- Joins two servos of a walking robot's hip, so that their axes cross. Ten a year.
- Datum: the crossing; x sideways, y backward, z up.
- Pitch servo, axis x: case back at y = 14.5, flange faces at x = ±17. M2.5 nuts at y = 17.3, z = 6, -16 and -38.
- Roll servo behind it, axis y: front flange face at y = 36. M2.5 nuts at x = ±17.3, z = -16, and x = ±11, z = -49.3. Its case middle, 29 wide, stands 3.5 proud of that face down to z = -46.5.
- Roll horn: Ø28, y = 29.5 to 33.
- A bracket 30 wide, between y = 26.5 and 29.5, rises from the roll horn and swings ±30°.
- The thigh's fork turns just outside x = ±23.5.
- Worst load: 8.0 N m about the roll axis, at stall.

The part must carry 8.0 N m through a narrow gap between moving neighbours. I print it solid in ABS with the roll servo's face on the bed, since ten a year don't pay for a mould.

A 6 mm plate bears on the roll servo, relieved for its case and cut out Ø29 round the horn. Two cheeks run forward onto the pitch servo's flanges. At stall they take 8.0 / 0.034 = 235 N each, shared by two screws.

The whole is 45.6 mm wide, which leaves 0.7 mm a side to the fork's plane. The pitch servo's screw heads therefore sink into the cheeks, on 2.85 mm of plastic. The roll servo's heads have 5 mm under them.

Above z = -2 the cheeks stop at y = 25.5, 1 mm ahead of the swinging bracket. Lower down they run back into the plate, because the bracket's round end stays between them.

CAD program (CadQuery, mm):

```python
"""Hip coupler."""

import cadquery as cq

MX64 = dict(body=14.5, body_tail=42.5, nose=13, depth=20.5, tail=48.1, flange=17, column=17.3, rows=(6, -16, -38),
            tail_hole=(11, -45.3), disc=28, face=23.5)
MX106 = {**MX64, "depth": 23, "body_tail": 46.5, "tail": 52.1, "flange": 19.5, "tail_hole": (11, -49.3), "face": 26}
ROLL_SERVOS = {"hip": MX106, "ankle": MX64}  # they stand behind the pitch servos
DISC_GAP = 0.7
PLAY = 0.3  # a side, round a servo or any other unit in a printed pocket
FIT = 0.15  # a side, between a servo and the printed fork or cheeks that it slides into; their screws close it
LEAD_IN = 0.6
THICK_SHEET = 3
YOKE_HALF = 26.5
CHEEK = 3
FORK_WALL = 5  # under the heads of the M2.5 x 8 screws in the roll servo's flange
ROLL_HORN_Y = YOKE_HALF + THICK_SHEET

CASE_CLEAR = 2.8
CASE_HEAD = 4.5 + 2 * PLAY
ROLL_FLANGE_Y = ROLL_HORN_Y + MX64["face"] - MX64["flange"]  # the same for both sizes of roll servo
COUPLER_HOLES = [(MX64["column"], z) for z in MX64["rows"][::2]]  # on the pitch servo


def roll_holes(roll):
    """Screw holes of a servo's flange, seen on its face with the tail toward -v."""
    u, v = roll["tail_hole"]
    column, row = roll["column"], roll["rows"][1]
    return [(-column, row), (column, row), (-u, v), (u, v)]


def rear_coupler(roll):
    """Joins a roll servo to the pitch servo in front of it, and passes between the arms of that servo's fork."""
    half, inner, near = MX64["face"] - DISC_GAP, MX64["flange"] + FIT, MX64["body"] + FIT
    top, step, low = MX64["rows"][0] + 4, -2, MX64["rows"][2] - 4  # above the step the roll bracket swings behind the cheeks
    plate_y = ROLL_HORN_Y + 0.5
    plate_t = ROLL_FLANGE_Y - plate_y
    tail_u, tail_v = roll["tail_hole"][0] + 3, -roll["tail"] - 1.5
    back = cq.Workplane("XZ", origin=(0, ROLL_FLANGE_Y, 0))

    # The raised middle of a servo's face, which a plate on its flanges must clear.
    room_low, room_high = -roll["body_tail"] - PLAY, roll["nose"] + 4
    room_y = ROLL_HORN_Y + roll["face"] - roll["depth"] - PLAY
    case_room = (
        back.center(0, (room_low + room_high) / 2)
        .rect(2 * (roll["body"] + PLAY), room_high - room_low)
        .extrude(ROLL_FLANGE_Y - room_y)
    )

    plate = (
        back.polyline([(half, step), (half, low), (tail_u, tail_v), (-tail_u, tail_v), (-half, low), (-half, step)])
        .close()
        .extrude(plate_t)
        .edges("|Y").edges("<Z").fillet(2)
        .cut(back.circle((roll["disc"] + 1) / 2).extrude(plate_t))
        .cut(case_room)
        .cut(back.pushPoints(roll_holes(roll)).circle(CASE_CLEAR / 2).extrude(plate_t))
    )

    # the heads lie under the fork
    seat_x = MX64["flange"] + CHEEK
    seats = (
        cq.Workplane("YZ", origin=(seat_x, 0, 0))
        .pushPoints([(y - CASE_HEAD / 4, z) for y, z in COUPLER_HOLES])
        .rect(1.5 * CASE_HEAD, CASE_HEAD)
        .extrude(half - seat_x)
        .edges("|X").fillet(2.4)
    )
    side = cq.Workplane("YZ", origin=(inner, 0, 0))
    cheek = (
        side.polyline([(near, top), (YOKE_HALF - 1, top), (YOKE_HALF - 1, step), (plate_y, step), (plate_y, low), (near, low)])
        .close()
        .extrude(half - inner)
        .edges("|X").edges(">Z").edges(">Y").fillet(3)
        .faces("<X").edges("<Z").chamfer(LEAD_IN)
        .cut(seats)
        .cut(side.pushPoints(COUPLER_HOLES).circle(CASE_CLEAR / 2).extrude(half - inner))
    )

    # room for the heads and the driver
    head_y = ROLL_FLANGE_Y - FORK_WALL
    heads = (
        cq.Workplane("XZ", origin=(0, head_y, 0))
        .pushPoints(roll_holes(roll))
        .circle(CASE_HEAD / 2)
        .extrude(head_y)
    )
    return plate.union(cheek).union(cheek.mirror("YZ")).cut(heads)


result = rear_coupler(ROLL_SERVOS["hip"])
```
